At the rear of a 48 mm round servo motor, one part must carry the cable receptacle off to the side and close the motor against oil. Origin: motor axis and this part's front face; x outward, y up, z rearward, in mm.

- Motor end: 42 pilot to z = 9, tapering to 40.9 at z = 10, with an O-ring at z = 14.5 to 16.6. M4 radial threads in the pilot at z = 5.25, at 45, 135, 225 and 315 degrees.
- Receptacle facing forward at (55.5, 5): 31 panel hole, four M3 screws on a 29.4 square, 8 long under 3.5 of flange and gasket.
- A hollow lid closes the rear at z = 21, with M3 screws at x = 32 and 70.2, y = ±19.7, entering 5.
- A cable channel ends at z = 10.2, reaching x = 33.2. Its lead passes at (28.2, -4.6) in a 6.5 soft sleeve.
- An M4 earth screw on bare metal, inside the lid.
- Nothing beyond x = 85. Build rate 400 a year.

This is a ring for the motor and an arm for the receptacle, milled in one from 6061 plate and left bright, so that the earth lug meets bare metal.

The ring is 48 mm outside and 10.5 mm long. The arm behind it is also 10.5 mm thick, 48 mm wide, and ends at x = 74.5, just outside the receptacle's screws. It starts 0.3 mm behind the cable channel.

The bore is 42 mm over the pilot and narrows to 41 mm on a 30 degree ramp. The four M4 holes lie in the wide part, so their edges pass over the O-ring without cutting it, and the ramp then squeezes it gently.

Three of the receptacle's threads are blind, so oil can't follow them into the lid. The fourth shares a through hole with a lid screw: one enters 4.5 mm from the front, the other 5 mm from the rear, and 1 mm remains between them. The lead's hole is 6 mm, which squeezes the 6.5 mm sleeve tight.

The model, in CadQuery:

```python
"""Connector plate."""

from math import cos, radians, sin, tan
import cadquery as cq

THREAD_PITCH = {2: 0.4, 2.5: 0.45, 3: 0.5, 4: 0.7, 5: 0.8, 8: 1.25}
CLEARANCE_HOLE = {2: 2.2, 2.5: 2.9, 3: 3.4, 4: 4.5, 5: 5.5, 8: 9}
SUNK_HEAD_D = {3: 6.72, 4: 8.96}  # ISO 10642
RADIAL_SCREW_ANGLES = (45, 135, 225, 315)

BUSH_HOLE = 6
MOTOR_D, MOTOR_BORE = 48, 41
SUNK_SEAT = MOTOR_D / 2 - 0.45
CAP_AT = 340.5
CAP_PILOT_D = 42
CAP_PILOT_LEN = 10
ARM_AT = 351
LID_AT = 361.5
ARM_REACH = 74.5
CAP_SCREWS_AT = (CAP_AT + ARM_AT) / 2
RECEPTACLE, RECEPTACLE_PITCH, RECEPTACLE_HOLE = (55.5, 5), 29.4, 31  # MIL-DTL-26482 shell size 20: flange pattern and panel cut-out
RECEPTACLE_SCREWS = [(RECEPTACLE[0] + u * RECEPTACLE_PITCH / 2, RECEPTACLE[1] + v * RECEPTACLE_PITCH / 2) for u in (1, -1) for v in (1, -1)]
LID_SCREWS = [(x, side * RECEPTACLE_SCREWS[0][1]) for x in (32, RECEPTACLE_SCREWS[0][0]) for side in (1, -1)]
BLIND_TAPS, BLIND_TAP = [spot for spot in RECEPTACLE_SCREWS if spot not in LID_SCREWS], 5.5  # one of the lid's holes takes a screw from either side
SHARED_TAPS = [spot for spot in LID_SCREWS if spot in RECEPTACLE_SCREWS]
OPEN_TAPS, LID_TAP_MOUTH = [spot for spot in LID_SCREWS if spot not in RECEPTACLE_SCREWS], 3.8
SEAL_RAMP_Z, SEAL_RAMP = CAP_PILOT_LEN + 0.5, 30  # from there, at this angle, the plate's bore narrows onto the O-ring
SEAL_RAMP_END = SEAL_RAMP_Z + (CAP_PILOT_D - MOTOR_BORE) / 2 / tan(radians(SEAL_RAMP))
EARTH_SCREW, EARTH_TAP = (34.5, -10.2), 6.7  # M4, on bare metal
DUCT_LEAD = (28.2, -4.6)


def tapped(d, depth):
    """Sizes for cboreHole. A tapped blind hole goes on for two pitches at its core size."""
    pitch = THREAD_PITCH[d]
    return d - pitch, d, depth, depth + 2 * pitch


thick = LID_AT - CAP_AT
arm_z = ARM_AT - CAP_AT
radius = MOTOR_D / 2

arm = (
    cq.Workplane("XY", origin=(0, 0, arm_z))
    .moveTo(0, -radius)
    .lineTo(ARM_REACH, -radius)
    .lineTo(ARM_REACH, radius)
    .lineTo(0, radius)
    .threePointArc((-radius, 0), (0, -radius))
    .close()
    .extrude(LID_AT - ARM_AT)
    .edges("|Z and >X")
    .fillet(4)
    .faces(">Z")
    .edges()
    .chamfer(0.3)
)
ring = cq.Workplane("XY").circle(radius).extrude(arm_z).rotate((0, 0, 0), (0, 0, 1), 90)
bore = (
    cq.Workplane("XZ")
    .polyline([
        (0, 0),
        (CAP_PILOT_D / 2 + 0.5, 0),
        (CAP_PILOT_D / 2, 0.5),
        (CAP_PILOT_D / 2, SEAL_RAMP_Z),
        (MOTOR_BORE / 2, SEAL_RAMP_END),
        (MOTOR_BORE / 2, thick),
        (0, thick),
    ])
    .close()
    .revolve(360, (0, 0, 0), (0, 1, 0))
)
plate = arm.union(ring).cut(bore)

# From the lid's side
top = cq.Workplane("XY", origin=(0, 0, thick))
for d, points in ((RECEPTACLE_HOLE, [RECEPTACLE]), (BUSH_HOLE, [DUCT_LEAD]), (3, SHARED_TAPS)):
    plate = plate.copyWorkplane(top).pushPoints(points).hole(d)
plate = plate.copyWorkplane(top).pushPoints([EARTH_SCREW]).cboreHole(*tapped(4, EARTH_TAP))

# From the arm's underside, where y is reversed
under = cq.Workplane(cq.Plane(origin=(0, 0, arm_z), xDir=(1, 0, 0), normal=(0, 0, -1)))
plate = (
    plate.copyWorkplane(under)
    .pushPoints([(x, -y) for x, y in BLIND_TAPS])
    .cboreHole(*tapped(3, BLIND_TAP))
)
plate = (
    plate.copyWorkplane(under)
    .pushPoints([(x, -y) for x, y in OPEN_TAPS])
    .cskHole(3, LID_TAP_MOUTH, 90)
)

# Countersunk screws whose heads lie just under the motor's round outside
proud = 0.1
sunk_d = SUNK_HEAD_D[4] + 2 * (radius - SUNK_SEAT)
for angle in RADIAL_SCREW_ANGLES:
    x, y = cos(radians(angle)), sin(radians(angle))
    start = ((radius + proud) * x, (radius + proud) * y, CAP_SCREWS_AT - CAP_AT)
    outside = cq.Workplane(cq.Plane(origin=start, xDir=(0, 0, -1), normal=(x, y, 0)))
    plate = (
        plate.copyWorkplane(outside)
        .pushPoints([(0, 0)])
        .cskHole(CLEARANCE_HOLE[4], sunk_d + 2 * proud, 90, 5 + proud)
    )

result = plate
```
